- Closes the mouth of a cast cable duct on a robot's turret, and holds the grommet where a cable conduit leaves it.
- Datum: the centre of the duct's round opening, 40 mm across, in a flat as-cast face.
- Four M4 threads, 8 mm deep, at x = ±26 and y = ±30 mm.
- Grommet: for a 27 mm hole in 4 mm plate; its inner lip is 33 mm across.
- Load: the conduit tugs and bends as the arm swings through 115°.
- Dusty hall; the plate is in plain sight and within reach.
- Make 300 a year.

The grommet's groove sets the thickness at 4 mm, which also makes the plate stiff against the tug of the conduit. I cut it from S235 by laser, with the 27 mm hole and four screw holes in the same pass.

At 66 x 74 mm the plate has 7 mm from each screw's centre to the edge. It laps the 40 mm opening by 13 mm at the narrowest, enough to cover it on an unmachined face. The grommet's 33 mm lip drops into the opening, so the plate can lie flat on the casting.

The screw holes are 4.5 mm for M4. The corners are rounded to 8 mm, and the edges are tumbled before powder coating because people can touch them.

The model, in build123d:

```python
"""Duct plate."""

from typing import NamedTuple
from build123d import *

PITCH = {3: 0.5, 4: 0.7, 5: 0.8, 6: 1.0, 8: 1.25, 10: 1.5, 12: 1.75, 16: 2.0}
CLEAR = {3: 3.4, 4: 4.5, 5: 5.5, 6: 6.6, 8: 9, 10: 11, 16: 18}


class Holes(NamedTuple):
    """A pattern of holes below a face. kind: drill, sink, tap or ream; depth is that of the thread or the full diameter."""
    face: Plane
    spots: list
    d: float
    depth: float
    kind: str = "drill"
    through: bool = False
    fine: float = 0

    @property
    def pitch(self):
        return self.fine or PITCH.get(self.d, 0)

    @property
    def drill_d(self):
        return round(self.d - self.pitch + 0.01, 1) if self.kind == "tap" else self.d - 0.2 * (self.kind == "ream")

    @property
    def lead(self):
        """The seat of a large pin has a lead-in."""
        return LEAD * (self.kind == "ream" and self.d > 12)

    @property
    def full_depth(self):
        """A tool runs on past the far side of a through hole."""
        return self.depth + self.through * (2.5 * self.pitch if self.kind == "tap" else 0.5)

    @property
    def drill_depth(self):
        return self.full_depth + {"tap": (2 if self.through else 3) * self.pitch, "ream": 1}.get(self.kind, 0)

    def seats(self, lift=0.0):
        """Where screws stand whose heads bear this far above the face."""
        return [self.face.location * Pos(u, v, lift) for u, v in self.spots]


def grid(du, dv, u=0.0, v=0.0):
    return [(u - du / 2, v - dv / 2), (u + du / 2, v - dv / 2), (u + du / 2, v + dv / 2), (u - du / 2, v + dv / 2)]


def oblong(u0, v0, u1, v1, r=0):
    return [(u0, v0, r), (u1, v0, r), (u1, v1, r), (u0, v1, r)]


def facing(way, x=0.0, y=0.0, z=0.0):
    """The plane through a point that looks along +X, -X, +Y, -Y, +Z or -Z."""
    normal = [(1 if way[0] == "+" else -1) * (axis == way[1]) for axis in "XYZ"]
    return Plane((x, y, z), x_dir=(0, 1, 0) if way[1] == "X" else (1, 0, 0), z_dir=normal)


LEAD = 0.5  # lead-in chamfer
DUCT_GROMMET_D = 27
DUCT_PLATE_T = 4
DUCT_Y = -50
DUCT_TOP = 130
DUCT_MOUTH = facing("+Z", -174, DUCT_Y, DUCT_TOP)
DUCT_TAPS = Holes(DUCT_MOUTH, grid(52, 60), 4, 8, "tap")


def sketch(corners, plane=Plane.XY):
    """A polygon through (u, v) or (u, v, corner radius)."""
    points = [c[:2] for c in corners]
    if sum(a[0] * b[1] - a[1] * b[0] for a, b in zip(points, points[1:] + points[:1])) < 0:
        points.reverse()
    with BuildSketch(plane) as outline:
        Polygon(*points, align=None)
        for u, v, radius in (c for c in corners if len(c) > 2 and c[2]):
            fillet(outline.vertices().sort_by_distance((u, v, 0))[0], radius)
    return outline.sketch


def disc(d, plane=Plane.XY, spots=((0, 0),)):
    with BuildSketch(plane) as outline:
        with Locations(*spots):
            Circle(d / 2)
    return outline.sketch


def prism(corners, low, high, plane=Plane.XY, mode=Mode.ADD):
    return extrude(sketch(corners, plane.offset(low)), high - low, dir=plane.z_dir, mode=mode)


def rounds(d, low, high, plane=Plane.XY, spots=((0, 0),), mode=Mode.ADD):
    return extrude(disc(d, plane.offset(low), spots), high - low, dir=plane.z_dir, mode=mode)


with BuildPart() as plate:
    prism(oblong(-33, -37, 33, 37, 8), 0, DUCT_PLATE_T)
    rounds(CLEAR[4], 0, DUCT_PLATE_T, spots=DUCT_TAPS.spots, mode=Mode.SUBTRACT)
    rounds(DUCT_GROMMET_D, 0, DUCT_PLATE_T, mode=Mode.SUBTRACT)

result = plate.part
```
